- Carries lift-off rotors on a centrifuge's motor shaft: 2.5 N m, up to 15,200 rpm.
- Heights start at the large end of the shaft's 1 : 5 taper, which is 20 mm across there and 30 mm long, with an M6 thread in its end.
- Rotor sleeve: 44 mm bore up to height 57. Below height 30 it opens as a cone, 35° to the axis, down to its foot at 18.
- Two pawls, 7.8 mm thick, swing between 57 and a flat cover at 65. Their pivot pins have M5 threads and stand 13 mm either side of the axis.
- A spring, 4.5 mm across and 18.4 mm long, pushes each pawl outward, 14.5 mm from the line through the pivots. It must not fly out.
- A 10 mm release plunger comes down the axis to 56.
- Below, a fixed collar of 21.5 to 23.5 mm radius rises from a face at 11 to height 15. Spills must not get past it.
- 3,000 a year.

Everything here must run on one axis, so the head is turned from heat-treated 42CrMo4 and nickel plated against spills. At 15,200 rpm its rim sees only about 7,850 × (1,592 × 0.031)² = 19 MPa.

The taper carries the torque without a key. Even 2 kN from the M6 screw gives 2,000 × 0.15 × 8.4 / (0.10 + 0.15) = 10,000 N mm, four times what is needed. The bore stops 2 mm above the shaft's end, so the screw can draw the head tight.

A 43.95 mm barrel centres the sleeve with 0.05 mm of play, and the 35° cone carries its weight. An 11 mm bore from the top takes the screw's head and then the plunger's tip.

The top is milled 8 mm deep for the pawls, leaving two posts. Each spring sits 7.5 mm deep in a notch there, with a wall on its outer side.

The 62 mm skirt roofs the collar. A groove under it, 5 mm wide and 4 mm high, leaves 1.5 mm of air round the collar.

CAD program (CadQuery, mm):

```python
"""Drive head. The large end of the shaft's taper, height 0 in the brief, lies at z = 165."""

import math
import cadquery as cq

NECK_D, UMBRELLA, LABYRINTH_W, LABYRINTH_H = 40, 177.5, 5, 4
TAPER_Z, TAPER_L, SHAFT_D, TAPER = 165, 30, 20, 1 / 5
HEAD_FOOT, HEAD_D, HEAD_PLAY, SKIRT_D, CONE_Z, CONE_ANGLE, HEAD_SEAT = 167, 44, 0.05, 62, 195, 35, 207
PAWL_Z = 222
PAWL_ROOM = 8
PAWL_PIVOT = 13
HEAD_BORE = 11
PAWL_SPRING_Y = -14.5
POST_X = 2
POST_Y = -10
NOTCH_X = -4.25
NOTCH_R = 2.6


def tan(degrees):
    return math.tan(math.radians(degrees))


def level(z):
    return cq.Workplane("XY", origin=(0, 0, z))


def turned(points):
    """Revolves (radius, z) points about z."""
    return cq.Workplane("XZ").polyline(points).close().revolve(360, (0, 0, 0), (0, 1, 0))


def rounds(plane, places, d, height):
    """Round pins, bosses or holes that stand on a plane."""
    return plane.pushPoints(places).circle(d / 2).extrude(height)


def taper_r(z):
    return (SHAFT_D - TAPER * (z - TAPER_Z)) / 2


def cone_z(r):
    return CONE_Z - (r - HEAD_D / 2) / tan(CONE_ANGLE)


HEAD_R, TAPER_END = (HEAD_D - HEAD_PLAY) / 2, TAPER_Z + TAPER_L + 2
HEAD_OUT = [(HEAD_R - 0.5, PAWL_Z + PAWL_ROOM), (HEAD_R, PAWL_Z + PAWL_ROOM - 0.5), (HEAD_R, cone_z(HEAD_R)), (SKIRT_D / 2, cone_z(SKIRT_D / 2)), (SKIRT_D / 2, UMBRELLA)]
HEAD_NECK = [(NECK_D / 2 + LABYRINTH_W, UMBRELLA), (NECK_D / 2 + LABYRINTH_W, UMBRELLA + LABYRINTH_H), (NECK_D / 2, UMBRELLA + LABYRINTH_H), (NECK_D / 2, HEAD_FOOT)]
PIVOTS = [(PAWL_PIVOT, 0), (-PAWL_PIVOT, 0)]


def post():
    """One of the two posts that seat the pawl springs; the deep notch keeps a spring from being flung out."""
    notch = (
        level(PAWL_Z)
        .center(POST_X, PAWL_SPRING_Y)
        .slot2D(2 * (POST_X - NOTCH_X) + 2 * NOTCH_R, 2 * NOTCH_R)
        .extrude(PAWL_ROOM)
    )
    return (
        level(PAWL_Z)
        .polyline([(POST_X, POST_Y), (-HEAD_D / 2 - 2, POST_Y), (-HEAD_D / 2 - 2, -HEAD_D / 2 - 2), (POST_X, -HEAD_D / 2 - 2)])
        .close()
        .extrude(PAWL_ROOM)
        .edges(">X and >Y")
        .fillet(1)
        .cut(notch)
    )


pawl_room = (
    level(PAWL_Z)
    .circle(HEAD_D)
    .extrude(PAWL_ROOM)
    .cut(post())
    .cut(post().rotate((0, 0, 0), (0, 0, 1), 180))
)

head = (
    turned([*HEAD_OUT, *HEAD_NECK, (taper_r(HEAD_FOOT), HEAD_FOOT), (taper_r(TAPER_END), TAPER_END), (3.3, TAPER_END), (3.3, HEAD_SEAT), (HEAD_BORE / 2, HEAD_SEAT), (HEAD_BORE / 2, PAWL_Z + PAWL_ROOM)])
    .cut(pawl_room)
    .cut(rounds(level(PAWL_Z), PIVOTS, 5, -12))
    .cut(rounds(level(PAWL_Z), PIVOTS, 4.2, -15))
)

result = head
```
